This jaw carries a user's finger on a pneumatic gripper. A wedge drives it 4 mm outward and back. We need 3,000 a year. Sizes are for the closed position, from the finger face and the gripper's axis.

- Housing, from 3.5 up: a slot 12 wide, then one 24 wide from 14 to 21. It is hard-coated aluminium, greased, without wipers.
- Wedge: a T-slot leaning outward 0.4 mm per mm of height. Its floor is 6.2 from the axis at height 15.4, where the wedge begins. The slot is 12.5 wide and 3.5 deep, the gap between its lips 6.4, and their outer flat 8 from the floor.
- Wedge's rod: 20 across. At assembly the jaw rests against it, 6 out, with its hook clear over the slot.
- Front plate: top at 4.5, reaching 19 from the axis.
- Finger: two M6, 16 apart, and a 6 H8 cross slot between.

At 7 bar the finger face takes 1,050 N and the hook is pulled with 1,760 N, or three times both if this jaw grips first. Closed, it may reach 52 from the axis.

Sliding under load on two sides calls for a hard skin on a tough core, so I mill the jaw from 16MnCr5, case-harden it and grind the working faces.

The stem is 11.96 wide and the bar 6.96 high, each 0.04 under its slot. The bar stays 0.2 free on each side, since the stem already guides sideways. The inner end steps up to 4.9 to pass the front plate.

The hook is a T-head 3.45 thick on a 6 mm neck, which leaves 0.05 of play in the wedge. Its nose is 4 from the axis, so resting on the rod sets it 6 out. The shoulder stands 2 clear of the wedge's flat. A groove of radius 1 at each root lets the grinding wheel run out. The neck is then 4.8 wide, and over the 6 mm engaged when closed it sees 1,760 / 29 = 61 MPa, or 183 MPa if this jaw takes the whole pull. Chamfers on the head lead it into both slots.

The part in OpenSCAD (millimetres):

```openscad
// Master jaw.

$fn = 96;
EPS = 0.01;

JAW_STROKE = 4;  // each jaw, 8 on the diameter
PISTON_STROKE = 10;
SLOPE = JAW_STROKE / PISTON_STROKE;
WEDGE_ANGLE = atan(SLOPE);
TIP_R = 50;
LEAD_IN = 0.5;
STEM_W = 12;
BAR_W = 24;
BAR_H = 7;
LIP_H = 10.5;
GUIDE_TOP = LIP_H + BAR_H;
ROD_D = 20;  // H7, the wedge's rear bearing
RECESS_DEPTH = 1;
DRILL_POINT = 140;
GUIDE_FIT = 0.04;  // jaws are sorted to their slots, for a play of 0.05 at most
HOOK_FIT = 0.05;
FREE_FIT = 0.4;  // between faces that don't guide
OVERRUN = 0.9;  // room for the wedge past a stop, where the cushion gives
WEDGE_H = 9;
ROD_FILLET = 0.5;
HOOK_ROOT = ROD_D / 2 - SLOPE * (WEDGE_H + ROD_FILLET);  // axis to the slot's floor, at the tip; the floor runs out on the rod
HOOK_T = 3.5;
NECK_W = 6;
FACET = 8;  // the slot's floor to the flat
JAW_PROUD = 3.5;
JAW_END = TIP_R - JAW_STROKE;
JAW_NOSE = 4;
HOOK_L = FACET + 2;  // nose to shoulder, square to the slope: the shoulder clears the wedge's flat while the hook is threaded
PAD_START = 20;
KEY_W = 6.01;  // cross slot that locates the finger, the middle of 6 H8
KEY_DEPTH = 2;
KEY_X = (PAD_START + JAW_END) / 2;
FINGER_PITCH = 16;
FINGER_THREAD = 6;
FINGER_DRILL = 5;
FINGER_THREAD_DEPTH = 10;
FINGER_DRILL_DEPTH = 13;
FINGER_HOLES = [KEY_X - FINGER_PITCH / 2, KEY_X + FINGER_PITCH / 2];
JAW_CHAMFER = 0.4;
UNDERCUT_W = 1;  // run-out for the grinding wheel under the bar
UNDERCUT_DEPTH = 0.3;
UNDERCUT_START = 13;
JAW_STEM_W = STEM_W - GUIDE_FIT;
JAW_BAR_W = BAR_W - FREE_FIT;
HOOK_FRONT = HOOK_FIT / 2;  // the T-head's faces, from the slot's floor
HOOK_BACK = HOOK_T - HOOK_FIT / 2;
ROOT_R = 1;  // round groove at each root of the T-head, where the grinding wheel runs out
ROOT_ANGLE = 20;  // its lean from the head's back
ROOT_IN_NECK = 0.6;  // how deep that groove cuts into each
ROOT_IN_HEAD = 0.15;
BODY_Z = JAW_PROUD;
STEP_Z = BODY_Z + RECESS_DEPTH + FREE_FIT;  // where the jaws pass over the front plate
WEDGE_Z = BODY_Z + RECESS_DEPTH + OVERRUN + PISTON_STROKE;
JAW_BAR_Z = BODY_Z + LIP_H + GUIDE_FIT / 2;
JAW_H = BODY_Z + GUIDE_TOP - GUIDE_FIT / 2;
HOOK_TOP = (JAW_H - WEDGE_Z) / cos(WEDGE_ANGLE);  // along the slope, from the wedge's tip to the jaw's top

head = JAW_STEM_W / 2;
neck = NECK_W / 2;

// Length of a drill's point.
function point_depth(d) = d / 2 / tan(DRILL_POINT / 2);

// The floor of the wedge's slot: x runs out toward the jaw, y across the slot, z up the slope.
module on_slope() {
    translate([HOOK_ROOT, 0, WEDGE_Z])
        rotate([0, WEDGE_ANGLE, 0])
            children();
}

// A blind hole up from z = 0, with its drill point and its thread.
module finger_hole() {
    rotate_extrude()
        polygon([
            [0, -EPS],
            [FINGER_THREAD / 2, -EPS],
            [FINGER_THREAD / 2, FINGER_THREAD_DEPTH],
            [FINGER_DRILL / 2, FINGER_THREAD_DEPTH],
            [FINGER_DRILL / 2, FINGER_DRILL_DEPTH],
            [0, FINGER_DRILL_DEPTH + point_depth(FINGER_DRILL)]
        ]);
}

module bar() {
    half = JAW_BAR_W / 2;
    translate([0, 0, JAW_BAR_Z])
        linear_extrude(JAW_H - JAW_BAR_Z)
            polygon([
                [JAW_NOSE, -half],
                [JAW_END - JAW_CHAMFER, -half],
                [JAW_END, -half + JAW_CHAMFER],
                [JAW_END, half - JAW_CHAMFER],
                [JAW_END - JAW_CHAMFER, half],
                [JAW_NOSE, half]
            ]);
}

// The stem steps back to pass over the front plate
module stem() {
    pad_l = JAW_END - PAD_START;
    difference() {
        union() {
            translate([JAW_NOSE, -head, STEP_Z])
                cube([PAD_START - JAW_NOSE + 1, JAW_STEM_W, JAW_BAR_Z + EPS - STEP_Z]);
            hull() {
                translate([PAD_START, -head, JAW_CHAMFER])
                    cube([pad_l, JAW_STEM_W, JAW_BAR_Z + EPS - JAW_CHAMFER]);
                translate([PAD_START + JAW_CHAMFER, -head + JAW_CHAMFER, 0])
                    cube([pad_l - 2 * JAW_CHAMFER, JAW_STEM_W - 2 * JAW_CHAMFER, 1]);
            }
        }
        for (side = [-1, 1])
            translate([UNDERCUT_START, side * head - UNDERCUT_DEPTH, JAW_BAR_Z - UNDERCUT_W])
                cube([JAW_END - UNDERCUT_START + EPS, 2 * UNDERCUT_DEPTH, UNDERCUT_W + 2 * EPS]);
    }
}

// What is cut away around the hook, square to the slope
module hook_outline() {
    half = [
        [HOOK_FRONT, head - JAW_CHAMFER],
        [HOOK_FRONT + JAW_CHAMFER, head],
        [HOOK_BACK, head],
        [HOOK_BACK, neck],
        [HOOK_L, neck],
        [HOOK_L, BAR_W],
        [-HOOK_L, BAR_W]
    ];
    polygon(concat(half, [for (i = [len(half) - 1:-1:0]) [half[i][0], -half[i][1]]]));

    // Round grooves at the T-head's roots, which keep their case when its back is ground
    for (side = [0, 1])
        mirror([0, side])
            translate([HOOK_BACK - ROOT_IN_HEAD + ROOT_R, neck - ROOT_IN_NECK + ROOT_R])
                rotate(90 - ROOT_ANGLE)
                    hull() {
                        circle(ROOT_R);
                        translate([2 * ROOT_R, 0])
                            circle(ROOT_R);
                    }
}

// Lead-ins: under the T-head for the wedge's slot, and on top of it for the body's
module lead_ins() {
    rotate([90, 0, 0])
        linear_extrude(JAW_STEM_W + 2 * EPS, center = true)
            polygon([
                [JAW_NOSE - EPS, STEP_Z - EPS],
                [JAW_NOSE + LEAD_IN + EPS, STEP_Z - EPS],
                [JAW_NOSE - EPS, STEP_Z + LEAD_IN + EPS]
            ]);
    for (side = [0, 1])
        mirror([0, side, 0])
            translate([JAW_NOSE - EPS, 0, 0])
                rotate([90, 0, 90])
                    linear_extrude(HOOK_T + EPS)
                        polygon([
                            [head + EPS, STEP_Z - EPS],
                            [head + EPS, STEP_Z + LEAD_IN + EPS],
                            [head - LEAD_IN - EPS, STEP_Z - EPS]
                        ]);
    on_slope()
        translate([HOOK_FRONT, 0, HOOK_TOP - JAW_CHAMFER])
            rotate([90, 0, 0])
                linear_extrude(JAW_STEM_W + 2 * EPS, center = true)
                    polygon([[-EPS, -EPS], [HOOK_T, HOOK_T], [-EPS, HOOK_T]]);
}

difference() {
    // Bar and stem of the T
    union() {
        bar();
        stem();
    }

    // Hook: a slanted T-head with chamfered edges, on a neck that the wedge's lips pass beside
    on_slope()
        linear_extrude(2 * JAW_H, center = true)
            hook_outline();
    lead_ins();

    // Finger face: a cross slot between two threads
    translate([KEY_X, 0, 0])
        cube([KEY_W, BAR_W, 2 * KEY_DEPTH], center = true);
    for (x = FINGER_HOLES)
        translate([x, 0, 0])
            finger_hole();
}
```
